The floor of a luggage box is 1.5 mm aluminium 5052, 775 mm long. A robot lifts it on two round tines, with up to 285 N of luggage in it, and the floor tends to sag outside them. Design a stiffener to go under it on each side, about three quarters of the way back: two per box, 1,200 a year.

Measure from the box's middle and its lower edge. The floor's underside is at 60.5 mm. Its folded-down sides have their inner faces at 244, with a 1.5 mm inside bend radius. A tine 25 mm thick slides past at 125 out and 48 up, and may be 3.5 mm off. The box stands on its lower edge on a flat shelf, which nothing else may touch. Everything is painted at the end.

A sheet standing on edge under the floor is the lightest way to stiffen it, as stiffness grows with the cube of its depth. I use nearly all the depth there is: 56.5 mm, from the floor's underside down to 4 mm above the shelf.

It is 80 mm wide and runs from 161 to 241 mm out. The inner end stays 23.5 mm from the tine, well beyond its 3.5 mm of play. The outer end stops 3 mm short of the folded side, which keeps it out of the bend's radius, so it sits flat against the floor.

It lessens the sag but doesn't end it. The floor bends most beside the tine, and from 125 to 161 mm out it stays bare. With 285 N spread evenly over the floor, and no help from the folded side, the 119 mm overhang would sag 2.0 mm at its edge without a gusset and still 1.8 mm with one. Over half of that comes from the floor tilting on the round tine, which no gusset out here can prevent. I accept that for luggage.

The alloy is the floor's own, 5052, for welding. At 3 mm it is twice as thick as the floor, so it stays straight under the TIG stitches. It is a plain laser-cut rectangle with 2 mm corners, the same for both sides, and is tumbled before welding.

The model, in build123d:

```python
"""Box gusset, drawn flat: x runs from its own middle, which stands 201 mm out from the box's, y up from the box's lower edge, and z through the sheet."""

import math
from functools import cache
from build123d import *

AXES = {"X": Plane.YZ, "Y": Plane.ZX, "Z": Plane.XY}
CENTRE = [(0, 0)]
REAM_SHORT = 0.6
TINE_Z = 48
TINE_D = 25
FRONT_T = 3
BOX_T = 1.5
FLOOR_Z = TINE_Z + TINE_D / 2 + BOX_T
BOX_GUSSET_W = 80


def on(axis, level, spot=(0, 0), way=1, turn=0):
    """The place of a piece whose z lies along an axis (against it, if way is -1)."""
    return AXES[axis].location * Pos(*spot, level) * Rot(0 if way > 0 else 180, 0, 0) * Rot(0, 0, turn)


def outline(size, spots=CENTRE, turn=0):
    """Circles of a diameter, or rectangles of (length, width, corner radius), at some spots."""
    with BuildSketch() as sketch:
        with Locations(*[Pos(*spot) * Rot(0, 0, turn) for spot in spots]):
            if not isinstance(size, tuple):
                Circle(size / 2)
            elif size[2] * 2 > min(size[:2]) - 0.1:
                SlotOverall(max(size[:2]), min(size[:2]), rotation=90 * (size[1] > size[0]))
            elif size[2]:
                RectangleRounded(*size)
            else:
                Rectangle(*size[:2])
    return sketch.sketch


def polygon(corners, radius=0):
    area = sum(a[0] * b[1] - a[1] * b[0] for a, b in zip(corners, [*corners[1:], corners[0]]))
    with BuildSketch() as sketch:
        Polygon(*(corners if area > 0 else corners[::-1]), align=None)
        if radius:
            fillet(sketch.vertices(), radius)
    return sketch.sketch


def span(u0, u1, v0, v1, radius=0):
    return outline((abs(u1 - u0), abs(v1 - v0), radius), [((u0 + u1) / 2, (v0 + v1) / 2)])


def prism(sketch, start, end, axis="Z", taper=0, edge=0):
    """A sketch extruded along an axis from start to end, with draft, and with the far edge rounded."""
    plane, way = AXES[axis].offset(start), math.copysign(1, end - start)
    faces = [face if face.normal_at().dot(plane.z_dir) * way > 0 else -face for face in (plane * sketch).faces()]
    with BuildPart() as feature:
        extrude(faces, abs(end - start), taper=taper)
        if edge:
            fillet(feature.edges().group_by(Axis(plane.origin, plane.z_dir * way))[-1], edge)
    return feature.part


def pad(sketch, start, end, axis="Z", taper=0, edge=0, mode=Mode.ADD):
    add(prism(sketch, start, end, axis, taper, edge), mode=mode)


def revolved(profile, axis="Z", spot=(0, 0)):
    """Corners (radius, height) revolved about an axis through a spot."""
    with BuildPart() as feature:
        revolve(Plane.XZ * polygon(profile), Axis.Z)
    return on(axis, 0, spot) * feature.part


def stepped(steps, chamfer=0.0, side=1):
    """Corners (radius, height) along steps; side is 1 for a shaft and -1 for a bore."""
    corners = []
    for k, (d, start, end) in enumerate(steps):
        for z, way, other in ((start, 1, k - 1), (end, -1, k + 1)):
            rise = side * (d - steps[other][0]) / 2 if 0 <= other < len(steps) else math.inf
            c = chamfer if rise > chamfer + 0.3 else 0
            corners += [(d / 2 - side * c, z), (d / 2, z + way * c)][::way] if c else [(d / 2, z)]
    return corners


def drilled_floor(cut):
    """Where the full diameter of the drill ends under a tapped or reamed hole."""
    return cut.floor + math.copysign(2 * cut.pitch if cut.kind == "tap" else REAM_SHORT, cut.floor - cut.top)


def pilot_drill(cut):
    return round(cut.size + 0.001 - (cut.pitch if cut.kind == "tap" else 0.2 if cut.size < 13 else 0.5), 1)


def machine(cuts, frame=Location()):
    """Takes the machined features off the part in hand; each seat gets its lead-in."""
    chips = []
    for cut in cuts:
        if cut.kind in ("relief", "boss"):
            chips.append(prism(outline(cut.size, cut.spots) - outline(cut.cored, cut.spots), cut.top, cut.floor, cut.axis))
        elif cut.kind in ("seat", "tap", "ream"):
            r, (depth, angle) = cut.size / 2, cut.lead_in
            if cut.kind == "seat":
                wall = [(r + depth * math.tan(math.radians(angle)), cut.top), (r, cut.top + math.copysign(depth, cut.floor - cut.top)), (r, cut.floor)]
            else:
                wall = stepped([(cut.size, cut.top, cut.floor), (pilot_drill(cut), cut.floor, drilled_floor(cut))])
            hole = revolved([(0, cut.top), *wall, (0, wall[-1][1])])
            chips += [on(cut.axis, 0, spot) * hole for spot in cut.spots]
        else:
            chips.append(prism(outline(cut.size, cut.spots, cut.turn), cut.top, cut.floor, cut.axis))
    if chips:
        add([frame * chip for chip in chips], mode=Mode.SUBTRACT)


def plate(flat, start, end, cuts=()):
    """A laser-cut plate with its machining."""
    with BuildPart() as part:
        pad(flat, start, end)
        machine(cuts)
    return part.part


def box_gusset_flat():
    return span(-BOX_GUSSET_W / 2, BOX_GUSSET_W / 2, 4, FLOOR_Z - BOX_T, 2)


@cache
def make_box_gusset():
    return plate(box_gusset_flat(), 0, FRONT_T)


result = make_box_gusset()
```
